Sliding 2.7 mm each way in a 10 mm bore, this spool switches a five-port air valve, and its seals must shut all ports at rest. From the bore's middle, on both sides, the lands run from 2.1 to 6.3, 10.0 to 14.2 and 19.15 to 27.65 mm; the seals are rubber rings 6.6 inside, 1.8 deep and 1 thick, to be squeezed 0.15 a side, and split plastic rings 1.4 wide and 0.86 thick must carry the spool inside the bore at full stroke. Pistons push at +28 and -47 mm with up to 0.83 kN as they reach their stop, each guided by a 3.1 mm stem 6 long; a spring pack with 8.4 mm holes must be held between -28 and -45 mm by a size 6 E-clip 0.7 thick; 50,000 a year.

Seal positions follow from the lands. At ±2.85 and ±13.45 mm each switching seal's centre is 0.75 mm from its land's edge, and at ±22.35 the end seals stay on their lands throughout. One groove diameter, 6.7 mm, stretches the rings on and gives the 0.15 squeeze. With equal seals, port pressure does not push the spool.

Between the seals the waist is 6 mm, which leaves a 50 mm² ring for air. Sloping flanks lead it past the 9 mm collars.

The plastic rings sit at ±24.2 mm, so they are still inside the bore at full stroke, and the 9.4 mm journals stay clear of it. The 8 mm tail takes the spring pack between the shoulder at -28 and the clip. Sockets 3.3 mm wide and 7 deep guide the stems.

The weakest section is the clip groove over the socket: 19.7 mm², or 42 MPa at 0.83 kN. Anodised 6061-T6 carries that easily. It is turned from bar, with all seal grooves in one chucking.

The model, in OpenSCAD:

```openscad
// Spool. Origin between the inner seals; the tail points to -x.

$fn = 96;
eps = 0.01;

BODY_L = 50;
HOUSING_L = 19;
END = BODY_L / 2;
SPIGOT_L = 3;
BORE_END = END + SPIGOT_L;
STROKE = 2.7;
// from a shut seal to the end of its land, centred or shifted
OVERLAP = 0.75;
END_OVERLAP = 0.5;
LAND_L = STROKE + 2 * OVERLAP;
RAMP_L = 0.6;
LEAD_L = 0.35;
CHAMBER_W = 3;
EXHAUST_W = 4;
OUTPUT_X = CHAMBER_W + RAMP_L + LAND_L + LEAD_L;
EXHAUST_X = 2 * OUTPUT_X + (EXHAUST_W - CHAMBER_W) / 2;
INNER_SEAL = CHAMBER_W / 2 + RAMP_L + OVERLAP;
OUTER_SEAL = EXHAUST_X - EXHAUST_W / 2 - RAMP_L - OVERLAP;
END_SEAL = EXHAUST_X + EXHAUST_W / 2 + LEAD_L + END_OVERLAP + STROKE;
SEALS = [-END_SEAL, -OUTER_SEAL, -INNER_SEAL, INNER_SEAL, OUTER_SEAL, END_SEAL];
GROOVE_D = 6.7;  // the ring is stretched on
GROOVE_W = 1.1;
SPOOL_D = 9.4;
COLLAR_D = 9;
COLLAR_W = 1.7;
FLANK_L = 1;
WAIST_D = 6;
WEAR_GROOVE_D = 8.2;
WEAR_GROOVE_W = 1.5;
WEAR_X = BORE_END - LEAD_L - STROKE - WEAR_GROOVE_W / 2;  // wholly in the bore at full stroke
TAIL_D = 8;
SPOOL_CHAMFER = 0.3;
// guides the piston's stem
SOCKET_D = 3.3;
SOCKET_DEPTH = 7;
SOCKET_MOUTH = 4;
SOCKET_MOUTH_ANGLE = 60;
ROOM_L = 17;
CLIP_GROOVE_D = 6;
CLIP_GROOVE_W = 0.75;
CLIP_T = 0.7;
DRILL_POINT = 140;

waist = WAIST_D / 2;
rim = COLLAR_D / 2;
journal = END_SEAL - COLLAR_W / 2;

function point_length(d) = d / 2 / tan(DRILL_POINT / 2);

// A blind hole with its drill point and countersunk mouth, down from z = 0.
module socket() {
    r = SOCKET_D / 2;
    mouth = SOCKET_MOUTH / 2;
    sink = (mouth - r) / tan(SOCKET_MOUTH_ANGLE / 2);
    rotate_extrude()
        polygon([
            [0, eps],
            [0, -SOCKET_DEPTH - point_length(SOCKET_D)],
            [r, -SOCKET_DEPTH],
            [r, -sink],
            [mouth, 0],
            [mouth, eps]
        ]);
}

// Half section of a cylinder from x = a to b, chamfered at b.
module chamfered_end(a, b, d) {
    polygon([
        [a, 0],
        [b, 0],
        [b, d / 2 - SPOOL_CHAMFER],
        [b - SPOOL_CHAMFER, d / 2],
        [a, d / 2]
    ]);
}

module collar(x) {
    a = x - COLLAR_W / 2;
    b = x + COLLAR_W / 2;
    polygon([
        [a - FLANK_L, 0],
        [b + FLANK_L, 0],
        [b + FLANK_L, waist],
        [b, rim],
        [a, rim],
        [a - FLANK_L, waist]
    ]);
}

module groove(x, w, d) {
    translate([x - w / 2, d / 2])
        square([w, rim]);
}

// Half section, with the spool's axis along x.
module section() {
    difference() {
        union() {
            translate([-BODY_L / 2, 0])
                square([BODY_L, waist]);
            for (x = SEALS)
                collar(x);
            translate([-BORE_END, 0])
                square([BORE_END - journal, SPOOL_D / 2]);
            chamfered_end(journal, BORE_END, SPOOL_D);
            mirror([1, 0])
                chamfered_end(BORE_END - eps, BORE_END + HOUSING_L, TAIL_D);
        }
        for (x = SEALS)
            groove(x, GROOVE_W, GROOVE_D);
        for (s = [1, -1])
            groove(s * WEAR_X, WEAR_GROOVE_W, WEAR_GROOVE_D);
        groove(-BORE_END - ROOM_L - CLIP_T + CLIP_GROOVE_W / 2, CLIP_GROOVE_W, CLIP_GROOVE_D);
    }
}

module spool() {
    difference() {
        rotate([0, -90, 0])
            rotate_extrude()
                rotate(-90)
                    section();
        translate([BORE_END, 0, 0])
            rotate([0, 90, 0])
                socket();
        translate([-BORE_END - HOUSING_L, 0, 0])
            rotate([0, -90, 0])
                socket();
    }
}

spool();
```
